Three identical wheels in a row carry the drive along a robot vacuum's brush arm, 3,000,000 wheels a year.

- Spacing between wheels: 12.8 mm. At each end of the row an acetal gear of 22 teeth stands 15.2 mm away. Teeth are module 0.8, 20°, unshifted.
- Tooth zone: z 8.4 to 12 from the module's underside.
- Each runs free on a fixed 2 mm steel pin, between a lower boss 4.6 mm across at z 7.75 and an upper boss 4.4 mm across at z 11.8.
- Arm floor at z 5.2, ceiling at z 13.8. At the arm's pivot end the ceiling comes down to z 12.5 within 11.8 mm of the end gear's axis, which is over part of the first wheel's teeth. At the brush end it comes down to z 13 within 11.5 mm of that end gear's axis, over part of the third wheel's teeth.
- The 22-tooth gears turn at up to 336 rpm and carry up to 0.31 N m at a stall.
- Greased at assembly only; some dust gets in.

The spacing gives 16 teeth. A stall puts 307 / 8.8 = 35 N on each tooth contact. In a straight row both contacts push an idler the same way, so its pin takes 70 N. The bore therefore gets as much length as the bosses allow, 3.7 mm with 0.35 mm float. Less the grease well and the lead-in, that is 70 / (2 x 2.8) = 12.5 MPa, and only for a moment.

PA6, injection moulded, pairs well with the acetal end gears. Between idlers it is nylon on nylon, which leans on the grease. Each hub has a well for it at the foot, 3 mm across and 0.6 mm deep.

Both faces are recessed 1.1 mm, leaving a 1.4 mm web and a 1.6 mm rim, so the wheel shrinks evenly. The hub stops at z 11.5, below the tooth tops, because the upper boss dips into the recess. At the bottom it stands 0.6 mm proud to meet the lower boss.

The part in build123d (millimetres):

```python
"""Idler."""

import functools
import math
from build123d import *

DRAFT = 0.6
MODULE = 0.5
ARM_MODULE = 0.8
PRESSURE_ANGLE = 20
BACKLASH = 0.1
IDLER_TEETH = 16
ARM_GEAR_Z = (8.4, 12)
IDLER_HUB_Z = (7.8, 11.5)
GEAR_HUB_D = 5.2
PIN_RUN_D = 2.1
WELL_OF_GREASE = (3, 0.6)  # across, deep: round the pin in each free wheel's hub


def polar(r, angle, about=(0, 0)):
    return (about[0] + r * math.cos(math.radians(angle)), about[1] + r * math.sin(math.radians(angle)))


PIVOT = (0, 0)


def rod(d, z0, z1, at=PIVOT, mode=Mode.ADD):
    """A plain round between two heights."""
    with Locations((*at, (z0 + z1) / 2)):
        Cylinder(d / 2, abs(z1 - z0), mode=mode)


def boss(d, z0, z1, at=PIVOT, mode=Mode.ADD, draft=DRAFT):
    """A drafted round, d across at z0, that narrows toward z1."""
    radii = (d / 2, d / 2 - abs(z1 - z0) * math.tan(math.radians(draft)))
    with Locations((*at, (z0 + z1) / 2)):
        Cone(*(radii if z1 > z0 else radii[::-1]), abs(z1 - z0), mode=mode)


def seat(d, z0, z1, at=PIVOT, lead=0.3):
    """A hole with a lead-in at its mouth, z0."""
    rod(d, z0, z1, at, Mode.SUBTRACT)
    boss(d + 2 * lead, z0, z0 + math.copysign(lead, z1 - z0), at, Mode.SUBTRACT, 45)


def drawn(sketch, z0, z1, lean=DRAFT):
    """The sketch extruded from z0, narrowing toward z1."""
    floor = Plane(origin=(0, 0, z0), z_dir=(0, 0, math.copysign(1, z1 - z0)))
    solids = extrude(Pos(0, 0, z0) * sketch, abs(z1 - z0), dir=floor.z_dir, mode=Mode.PRIVATE).solids()
    return [solid.draft(solid.faces().filter_by(lambda f: abs(f.normal_at().Z) < 0.5), floor, lean) if lean else solid for solid in solids]


def pad(sketch, z0, z1, draft=DRAFT, mode=Mode.ADD):
    add(drawn(sketch, z0, z1, draft), mode=mode)


@functools.cache
def teeth(count, shift=0.0, module=MODULE):
    """An involute wheel with rounded roots and a tooth on +x."""
    pitch_r, pressure = module * count / 2, math.radians(PRESSURE_ANGLE)
    base_r, tip_r, root_r = pitch_r * math.cos(pressure), pitch_r + module * (1 + shift), pitch_r - module * (1.25 - shift)
    thick = module * (math.pi / 2 + 2 * shift * math.tan(pressure) - BACKLASH / MODULE / 2)

    def half(r):
        roll = math.acos(min(base_r / r, 1))
        return math.degrees(thick / (2 * pitch_r) + math.tan(pressure) - pressure - math.tan(roll) + roll)

    foot_r = max(base_r, root_r + 0.3 * module)
    flank = (foot_r, 0.6 * foot_r + 0.4 * tip_r, tip_r)
    with BuildSketch() as plan:
        with BuildLine():
            for k in range(count):
                a, step = 360 * k / count, 360 / count
                for side in (-1, 1):
                    ThreePointArc(*[polar(r, a + side * half(r)) for r in flank])
                Line(polar(tip_r, a - half(tip_r)), polar(tip_r, a + half(tip_r)))
                ThreePointArc(polar(foot_r, a + half(foot_r)), polar(root_r, a + step / 2), polar(foot_r, a + step - half(foot_r)))
        make_face()
    return plan.sketch


def running_bore(z0, z1):
    """A wheel's bore, with its well of grease at z0."""
    seat(PIN_RUN_D, z1, z0)
    rod(WELL_OF_GREASE[0], z0, z0 + math.copysign(WELL_OF_GREASE[1], z1 - z0), mode=Mode.SUBTRACT)


(foot, top), (hub_foot, hub_top) = ARM_GEAR_Z, IDLER_HUB_Z
with BuildPart() as gear:
    pad(teeth(IDLER_TEETH, module=ARM_MODULE), foot, top, 0)
    boss(7.6, top, top - 1.1, mode=Mode.SUBTRACT)
    boss(7.6, foot, foot + 1.1, mode=Mode.SUBTRACT)
    boss(GEAR_HUB_D, top - 1.1, hub_top)
    boss(GEAR_HUB_D, foot + 1.1, hub_foot)
    running_bore(hub_foot, hub_top)

result = gear.part
```
